A rubber dust cap has to stay on the nose of a rotary hammer chuck, and this part gives it something rigid to hold.
- It sits on a steel body of 20 mm diameter with two flats 17 mm apart.
- Two snap rings, 22 mm across and of 2 mm wire, keep it in place. They are centred 4.25 and 8.4 mm behind the body's front end.
- The cap has an internal seat 30.2 mm in diameter and 2 mm wide, with a 28 mm bead behind it. It is pushed on by hand, and must not come off through knocks or vibration.
- Dust should find no wide gap along the flats.
- Surroundings: concrete dust, damp and grease.
- The shop's presses go up to 25 t.
- 60,000 are needed a year.

Between the two snap rings there is 2.15 mm, so 2 mm sheet fits with 0.15 mm of play and needs no shim. Plain DC01 steel is enough for the pull of a rubber cap, and zinc plating protects it from damp.

The outside is 31 mm. That stretches the cap's seat by 0.8 mm on the diameter, so the cap grips, and the bead hooks 1.5 mm behind the edge all round.

The hole follows the body: 20.3 mm round, with flats 17.3 mm apart. A plain round hole would leave 1.65 mm open over each flat; this one leaves 0.15 mm, and the washer cannot spin. The hole's corners have a 1 mm radius for the punch.

One stroke of a compound die pierces and blanks it. Cutting about 160 mm of edge takes 160 × 2 × 300 = 96 kN, well inside 25 t. Tumbling removes the burr.

The part in OpenSCAD (millimetres):

```openscad
// Cap washer.

$fn = 96;

PLAY = 0.3; // over the body, on the diameter and across the flats
BODY_D = 20;
FLATS = 17;
WASHER_D = 31;
WASHER_T = 2;
PUNCH_R = 1; // corners of the keyed hole

eps = 0.01;

// Slides over the body and its flats.
module keyed_hole(depth) {
    r = (BODY_D + PLAY) / 2;
    y = (FLATS + PLAY) / 2;
    translate([0, 0, -eps])
        linear_extrude(depth + 2 * eps)
            offset(r = PUNCH_R)
                offset(delta = -PUNCH_R)
                    intersection() {
                        circle(r);
                        square([2 * r + 2, 2 * y], center = true);
                    }
}

d = WASHER_D;
thickness = WASHER_T;

module plate() {
    difference() {
        cylinder(h = thickness, d = d);
        keyed_hole(thickness);
    }
}

plate();
```
